- Carries the upper end of a vertical lead screw and the motor that turns it by belt.
- Datum: screw axis at the plate's underside; x right, y rearward, z up, in mm.
- The pump frame has a bay 33.00 wide, closed at y -14.5. Its uprights end at y 7; from there to y 27 the plate rests on two shoulders, with M3 screws at x ±19.5, y 15 and 23.5.
- Ball bearing 5 x 16 x 5 on the screw. A retainer above clamps its outer ring, with M3 screws at x ±12.5, y 0.
- Upper end of an 8 mm guide rod at y 19.
- NEMA 17 motor, 0.35 kg, hung below at y 50: 22 pilot, M3 on a 31 square. It must shift 1 each way to tension the belt.
- A board carrier bolts to a rear edge at y 74, M3 at x ±10, z 4.
- Thrust along the screw: up to 57 N from the nut, both ways. A spring under the screw's lower bearing adds a steady 50 N upward, so the upper bearing takes up to 107 N up.
- Sixty a year, indoors.

The bearing sets the thickness. An 8 mm plate takes a seat 4.8 mm deep and keeps a 3.2 mm lip under it. The 5 mm bearing stands 0.2 mm proud, so the retainer clamps its outer ring and leaves no play there. The lip's 13 mm bore supports the ring over 1.5 mm all round.

A tongue 32.94 mm wide enters the frame's bay with 0.06 mm of play, which sets the screw sideways. Behind the uprights the plate widens to 45 mm, enough to cover the 42 mm motor.

The motor's pilot and screw holes are slots with 1 mm of travel each way. The rod's hole runs through the full 8 mm.

The plate is milled from aluminium. Outline, seats and slots are cut in one clamping, so the distances between screw, rod and motor do not depend on turning the part over.

The model, in CadQuery:

```python
"""Bearing plate. Carries the screw's fixed bearing, the rod's upper end and the motor, which slides to tension the belt.

Here y starts at the frame's front face, 20 in front of the screw's axis: take 20 off for the brief's y. x and z are the same.
"""

from math import radians, tan
import cadquery as cq

BREAK = 0.3
PITCH = {2: 0.4, 2.5: 0.45, 3: 0.5, 4: 0.7, 5: 0.8}
CLEAR = {2: 2.4, 2.5: 2.9, 3: 3.4}
DEEP_TAP = (7.5, 9)
FRAME_RIGHT = 22.5
FACE_T = 5.5
BAY_W = 33
SCREW_Y, ROD_Y, MOTOR_Y, WALL_X = 20, 39, 70, 19.5
ROD_D = 8
BEARING_D = 16
BEARING_LIP = 13
BEARING_SEAT = 4.8  # the upper bearing stands proud, so that its retainer clamps the outer ring
DECK_T, DECK_END, DECK_WING, DECK_R, DECK_PLAY = 8, 94, 30.5, 3, 0.06  # the bearing plate
DECK_SPOTS = [(x, y) for x in (-WALL_X, WALL_X) for y in (35, 43.5)]
RETAINER_SPOTS = [(-12.5, 0), (12.5, 0)]
NEMA_SPAN = 31
NEMA_PILOT = 22
PILOT_PLAY, TENSION = 0.2, 1
CARRIER_X = 10


def tapped(depths=DEEP_TAP):
    """A tapped hole's cutter, from the origin along -y, with a 118 degree drill's point."""
    thread, drill = 3 / 2, (3 - PITCH[3]) / 2
    return (
        cq.Workplane("XY")
        .polyline([(0, 0), (thread, 0), (thread, -depths[0]), (drill, -depths[0]), (drill, -depths[1]),
                   (0, -depths[1] - drill / tan(radians(59)))])
        .close()
        .revolve(360, (0, 0, 0), (0, 1, 0))
    )


def deck():
    tongue = (BAY_W - DECK_PLAY) / 2
    return (
        cq.Workplane("XY")
        .polyline([(tongue, FACE_T), (tongue, DECK_WING), (FRAME_RIGHT, DECK_WING), (FRAME_RIGHT, DECK_END), (-FRAME_RIGHT, DECK_END),
                   (-FRAME_RIGHT, DECK_WING), (-tongue, DECK_WING), (-tongue, FACE_T)])
        .close()
        .extrude(DECK_T)
        .edges("|Z")
        .filter(lambda e: abs(e.Center().y - DECK_WING) < 0.1 and abs(e.Center().x) < BAY_W / 2)
        .fillet(DECK_R)
        .edges("|Z")
        .filter(lambda e: abs(e.Center().x) > FRAME_RIGHT - 0.01 or e.Center().y < FACE_T + 0.01)
        .fillet(1)
    )


# bearing seat and rod hole, with their edges broken
plate = (
    deck()
    .faces(">Z").workplane(origin=(0, 0, 0))
    .pushPoints([(0, SCREW_Y)]).cboreHole(BEARING_LIP, BEARING_D, BEARING_SEAT)
    .faces(">Z").workplane(origin=(0, 0, 0))
    .pushPoints([(0, ROD_Y)]).hole(ROD_D)
    .faces(">Z")
    .edges(cq.selectors.BoxSelector((-1, SCREW_Y - 1, DECK_T - 1), (1, ROD_Y + 1, DECK_T + 1)))
    .chamfer(BREAK)
)

# motor slots
plate = (
    plate.faces(">Z").workplane(origin=(0, MOTOR_Y, 0))
    .slot2D(2 * TENSION + NEMA_PILOT + PILOT_PLAY, NEMA_PILOT + PILOT_PLAY, 90)
    .rarray(NEMA_SPAN, NEMA_SPAN, 2, 2)
    .slot2D(2 * TENSION + CLEAR[3], CLEAR[3], 90)
    .cutThruAll()
)

# screw holes
plate = (
    plate.faces(">Z").workplane(origin=(0, 0, 0))
    .pushPoints(DECK_SPOTS).hole(CLEAR[3])
    .faces(">Z").workplane(origin=(0, 0, 0))
    .pushPoints([(x, SCREW_Y) for x, _ in RETAINER_SPOTS]).hole(3)
)
for x in (-CARRIER_X, CARRIER_X):
    plate = plate.cut(tapped().translate((x, DECK_END, DECK_T / 2)))

result = plate
```
